This pin joins a mobile robot's frame to the rocker that carries both rear wheel drives. Positions are along its axis, from the middle of the rocker.

- Frame: two aluminium plates, 12 mm thick, centred at ±85 mm, with 20 mm bores.
- Rocker: two bronze bushes with 20 mm bores, each reaching from 58 to 78.8 mm on its side. They swing 2 degrees each way.
- Between the bushes the pin passes two motors, whose ends stand 14 mm from its axis on either side.
- A 4 mm keeper plate lies on the rear frame plate's outer face, with a 6.6 mm hole on the pin's axis.
- Load: up to 2.4 kN at each bush.
- The pin goes in from the rear after the rocker is in place, and must come out again for service.
- 60 a year.

The motors leave a 28 mm gap, and the bores are 20 mm. A pin of 19.94 mm slides in by hand and stays 4 mm clear of each motor.

Strength is ample. Each bush loads the pin 16.6 mm from the middle of its frame plate, so 2,400 N gives 40 N m, or 51 MPa. What matters is a straight, smooth surface for the bronze, so the pin is 42CrMo4 bright bar, ground centreless and blackened against rust.

It is 182 mm long, which ends it flush with both frame plates' outer faces. The keeper then lies flat across the rear end. An M6 thread in that end takes the keeper's screw, and later a longer screw to draw the pin out. The leading end has a 1 mm chamfer to find four bores in a row.

The part in build123d (millimetres):

```python
"""Rocker pin. z runs along its axis toward the rear, from the pin's rear end; the middle of the rocker is at z = -91."""

import math
from build123d import *

PLATE_T = 12
CLEVIS = 85
PIN_D = 20
PIN_L = 2 * CLEVIS + PLATE_T
PITCH = {3: 0.5, 4: 0.7, 5: 0.8, 6: 1, 8: 1.25}
TAP_DEPTH = 16
HIGH = (Align.CENTER, Align.CENTER, Align.MAX)
SUB = Mode.SUBTRACT


def blind(places, d, depth):
    """A drilled hole with its point."""
    with Locations(*places):
        Cylinder(d / 2, depth, align=HIGH, mode=SUB)
        with Locations((0, 0, -depth)):
            Cone(0, d / 2, d / 2 / math.tan(math.radians(59)), align=HIGH, mode=SUB)


def tapped(places, d, depth=TAP_DEPTH):
    blind(places, d - PITCH[d], depth + 3 * PITCH[d])
    with Locations(*places):
        Cylinder(d / 2, depth, align=HIGH, mode=SUB)


def section(*corners):
    """Half section of a turned piece. Corners are (diameter, z), or (diameter, z, chamfer)."""
    points = []
    for k, corner in enumerate(corners):
        here = Vector(corner[0] / 2, corner[1])
        beside = [Vector(c[0] / 2, c[1]) for c in (corners[k - 1], corners[(k + 1) % len(corners)])]
        points += [here + (p - here).normalized() * corner[2] for p in beside] if len(corner) > 2 else [here]
    with BuildSketch(Plane.XZ) as half:
        with BuildLine():
            Polyline(points, close=True)
        make_face()
    return half.sketch


d = PIN_D - 0.06
with BuildPart() as pin:
    revolve(section((0, -PIN_L), (d, -PIN_L, 1), (d, 0, 0.5), (0, 0)))
    tapped([(0, 0, 0)], 6)

result = pin.part
```
